A robot moves ICs between a hand-filled nest and a tray on a belt, and one plate on the conveyor's near rail must hold both the nest and the two jaws that locate the tray. With heights from the belt, depths from the rail's middle toward the belt, and left and right from the jaws' middle, the 40 mm wide rail has its top at 1 mm and an M6 slot; the 250 mm wide belt begins at 25 mm depth; the jaws, 20 x 16 mm and 224 mm apart, need their faces at 81.85 mm to meet a tray 12.2 mm high; and the nest, 136 x 94 x 3 mm, is centred at −11 mm depth and 28 mm left, with a clamp at its right end. Trays arrive from the right past an entry sensor on the plate's end, a pusher presses them on the jaws with 200 N, everything must be earthed and squared to the robot, and 60 are made a year.

Nest and jaws share one piece, so squaring it on the rail squares both. It is an 11 mm plate of 6061-T6, 266 x 145 mm, milled and anodised; the nest's recess and the datum edge are cut in one set-up.

- **Recess:** 3 mm deep and open to the front. The nest seats against its left and rear walls with 0.05 mm of play.
- **Step:** the rear strip is only 5 mm thick, which puts the jaws 6 mm above the belt, where they overlap the tray's side by 6 mm. On the full 11 mm they would start at 12 mm and barely touch a 12.2 mm tray.
- **Datum edge:** it stays 0.3 mm behind the jaws' faces, so the tray bears on the jaws alone.
- **Nose:** at the right, a ramp of 8 mm over 22 mm turns in a tray that arrives off line.
- **Slots:** two M6 slots, 52 mm long, let the plate be squared and shifted on the rail.

The right edge has threads for the sensor and an M5 earthing screw. Anodising insulates, and the nest, clamp, jaws and sensor are earthed through the threads of their screws. All eleven threads in the plate, ten M3 and one M5, are therefore plugged during anodising and stay bare. The clamp has an anodic film of its own, which would insulate it under its screws' heads; its designer is asked to have it nickel-plated instead, like the nest.

The model, in FreeCAD:

```python
"""Fixture plate. Bolted through two slots to the near rail; the jaws on its rear edge are the tray's datum.

The constants are in the machine's coordinates. The plate's own origin is on the rail's top, 1 mm above the belt,
over the rail's middle and 3 mm left of the jaws' middle; x points right, y toward the belt and z up.
"""

import math
import FreeCAD as App
import Part
from FreeCAD import Vector

LEFT = Vector(-1, 0, 0)
UP = Vector(0, 0, 1)
COARSE = {2.5: 0.45, 3: 0.5, 4: 0.7, 5: 0.8, 6: 1, 8: 1.25, 10: 1.5}
CLEAR = {2.5: 2.9, 3: 3.4, 4: 4.5, 5: 5.5, 6: 6.6, 8: 9}
SERIES_30 = dict(cell=30, mouth=8.2, lip=2.2, room=16.5, depth=9, web=1.4, core=6.8, bolt=6, nut=16)
SERIES_40 = dict(cell=40, mouth=8.2, lip=4.3, room=20, depth=12.2, web=1.6, core=6.8, bolt=6, nut=16)
CELL = SERIES_30["cell"]
TIE_Z = (165, 660)
DECK_Z = TIE_Z[1] + CELL / 2
RAIL_Y, RAIL_W = (398, 698), SERIES_40["cell"]
RAIL_TOP = DECK_Z + 2 * RAIL_W
LANE_Y = sum(RAIL_Y) / 2
TRAY = dict(long=315, over_tabs=322.6, wide=135.9, high=12.19, columns=36, rows=8, pitch=(8, 15), pocket=2)  # JEDEC thick matrix tray
TRAY_PLAY = 0.2
DATUM_Y, JAW_PROUD = LANE_Y - TRAY["wide"] / 2 - TRAY_PLAY, 0.3
RAMP = dict(tip=328, run=22, rise=8, nose_y=460)  # leads the tray in, on the fixture and on the pusher's bar
FIXTURE = dict(x=(62, 314), y=(335, DATUM_Y - JAW_PROUD), wall=11, recess_to=286, step_y=452, step=5, slots=(75, 299), slot_y=(358, 410))
NEST = dict(x=167, y=387, ends=(-72, 64), wide=94, wall=3, columns=13, rows=6, pitch=(9.3, 14), pocket=1.6, corner=4, play=0.05)
NEST_SCREWS = [(-65.5, -35), (-65.5, 35)]
NEST_CLAMP = dict(x=235, y=378, size=(10, 56), wall=4, lip=1.2, bolts=(-20, 20))
JAW = (20, 16, 13)
JAW_X = (79, 303)
JAW_BOLTS = (-5, 5)
FIXTURE_LUG = Vector(FIXTURE["x"][1], 360, RAIL_TOP + FIXTURE["wall"] / 2)  # earths the fixture, and through its screws the nest
ENTRY_BOLTS, ENTRY_Y, ENTRY_HIGH = (-12, 12), 436, 8
EARTH = dict(thread=5, long=11, flange=12, collar=1, frame_collar=3, frame_y=350, bond_y=80, beam_y=225, rail_x=270, ring=0.8, washer=0.6, nut=4.7)


def outline(points):
    """A face through (u, v) or (u, v, corner radius)."""
    corners = [Vector(p[0], p[1], 0) for p in points]
    bends = []
    for i, corner in enumerate(corners):
        if len(points[i]) < 3:
            bends.append((corner,))
            continue
        radius = points[i][2]
        back = (corners[i - 1] - corner).normalize()
        ahead = (corners[(i + 1) % len(corners)] - corner).normalize()
        half = back.getAngle(ahead) / 2
        inward = (back + ahead).normalize()
        reach = radius / math.tan(half)
        bends.append((corner + back * reach, corner + inward * (radius / math.sin(half) - radius), corner + ahead * reach))
    edges = []
    for i, bend in enumerate(bends):
        edges.append(Part.LineSegment(bends[i - 1][-1], bend[0]).toShape())
        if len(bend) == 3:
            edges.append(Part.Arc(*bend).toShape())
    return Part.Face(Part.Wire(edges))


def oblong(u, v, radius):
    return outline([(u[0], v[0], radius), (u[1], v[0], radius), (u[1], v[1], radius), (u[0], v[1], radius)])


def slot(u, v, length, wide):
    """A slot along y, centred on (u, v)."""
    r = wide / 2
    low, high = v - length / 2 + r, v + length / 2 - r
    a, b, c, d = Vector(u - r, low, 0), Vector(u + r, low, 0), Vector(u + r, high, 0), Vector(u - r, high, 0)
    return Part.Face(Part.Wire([
        Part.Arc(a, Vector(u, low - r, 0), b).toShape(),
        Part.LineSegment(b, c).toShape(),
        Part.Arc(c, Vector(u, high + r, 0), d).toShape(),
        Part.LineSegment(d, a).toShape(),
    ]))


def prism(face, span):
    """Extrudes a face in (x, y) along z."""
    return face.translated(UP * span[0]).extrude(UP * (span[1] - span[0]))


def block(x, y, z):
    return Part.makeBox(x[1] - x[0], y[1] - y[0], z[1] - z[0], Vector(x[0], y[0], z[0]))


def holes(spots, way, d, depth):
    return [Part.makeCylinder(d / 2, depth, Vector(*spot), way) for spot in spots]


def tapped(spots, way, d, depth):
    """Blind threads, drilled two pitches deeper."""
    return holes(spots, way, d, depth) + holes(spots, way, round(d - COARSE[d], 2), depth + 2 * COARSE[d])


FIXTURE_AT = Vector(sum(FIXTURE["x"]) / 2, RAIL_Y[0], RAIL_TOP)

f, r, x0, y0 = FIXTURE, RAMP, FIXTURE_AT.x, FIXTURE_AT.y
x, y, tip, nose = [v - x0 for v in f["x"]], [v - y0 for v in f["y"]], r["tip"] - x0, r["nose_y"] - y0
wall = f["wall"]

plate = prism(outline([(x[0], y[0], 3), (x[1], y[0], 3), (x[1], nose, 7), (tip, nose, 2), (tip, y[1] - r["rise"], 2), (tip - r["run"], y[1]), (x[0], y[1], 3)]), (0, wall))
plate = plate.cut(block((x[0], tip), (f["step_y"] - y0, y[1]), (f["step"], wall)))
recess = oblong((NEST["x"] + NEST["ends"][0] - NEST["play"], f["recess_to"]), (f["y"][0] - 2 * NEST["corner"], NEST["y"] + NEST["wide"] / 2 + NEST["play"]), NEST["corner"])
plate = plate.cut(prism(recess.translated(Vector(-x0, -y0, 0)), (wall - NEST["wall"], wall)))

cuts = [prism(slot(u - x0, sum(f["slot_y"]) / 2 - y0, f["slot_y"][1] - f["slot_y"][0], CLEAR[6]), (0, wall)) for u in f["slots"]]
# All the threads below are plugged during anodising, so that their screws earth the plate and what it carries
cuts += holes([(NEST["x"] + u - x0, NEST["y"] + v - y0, 0) for u, v in NEST_SCREWS], UP, 3, wall)
cuts += holes([(NEST_CLAMP["x"] - x0, NEST_CLAMP["y"] + v - y0, 0) for v in NEST_CLAMP["bolts"]], UP, 3, wall)
cuts += holes([(jaw + u - x0, DATUM_Y - JAW[1] / 2 - y0, 0) for jaw in JAW_X for u in JAW_BOLTS], UP, 3, wall)
cuts += tapped([(x[1], ENTRY_Y + v - y0, ENTRY_HIGH) for v in ENTRY_BOLTS], LEFT, 3, 6)
cuts += tapped([FIXTURE_LUG - FIXTURE_AT], LEFT, EARTH["thread"], 7.5)
for tool in cuts:
    plate = plate.cut(tool)

result = plate.removeSplitter()
Part.show(result)
```
